A thin plastic drone cover has to be screwed to the metal floor plate under it, yet its formed wall varies a little from piece to piece. Small anchors inside the wall take the screws.

- Datum: the point where the wall's inner face meets the plate's top.
- The wall is PC-ABS, about 1.8 mm thick. It leans inward by 3° as it rises.
- An M3 screw comes up through a 2 mm plate, 6.6 mm inside the wall.
- The anchor must hold a heat-set M3 insert, made for a 4 mm hole and 4 mm long.
- Each hole must meet its screw whatever the wall's exact place.
- Load: a 100 N pull by hand on the cover, taken by one anchor.
- Keep within 14 mm of the wall and 20 mm of height; an arm's tube lies beyond.
- 16 per aircraft, 800 a year. Rain and vibration.

Since the wall varies, the anchor is screwed to the plate first, and the cover is then cemented to it in place. The hole therefore always meets its screw, and the joint takes up the error.

That calls for the cover's own material, PC-ABS V0, so that solvent cement bonds both sides. The shape is simple enough to saw from 12 mm square bar. One end is cut 3° off square to lie flat on the leaning wall, and the piece is 13 mm long at its foot.

The glued face is about 12 × 12 mm, so 100 N gives 0.7 MPa. A 4 mm hole goes right through, 6.5 mm from the slanted end at its foot; the glue line makes up the other 0.1 mm. It leaves 4 mm of plastic to each side of the hole, and the screw can run past the insert without bottoming.

CAD program (CadQuery, mm):

```python
"""Shell block. Screwed to the lower plate first; the shell is then cemented to its slanted end, so that each hole meets its screw"""

import math

import cadquery as cq

SHELL_DRAFT = 3  # the flanks lean in to leave the forming tool
SHELL_BLOCK = 12
SHELL_SCREW_IN = 6.5
INSERT = (4, 4)  # heat-set, M3: hole and length

lean = SHELL_BLOCK * math.tan(math.radians(SHELL_DRAFT))

block = (
    cq.Workplane("XZ")
    .polyline(
        [
            (-2 * SHELL_SCREW_IN, 0),
            (0, 0),
            (-lean, SHELL_BLOCK),
            (-2 * SHELL_SCREW_IN, SHELL_BLOCK),
        ]
    )
    .close()
    .extrude(SHELL_BLOCK / 2, both=True)
    .faces("<Z")
    .workplane(origin=(-SHELL_SCREW_IN, 0, 0))
    .hole(INSERT[0])
)

result = block
```
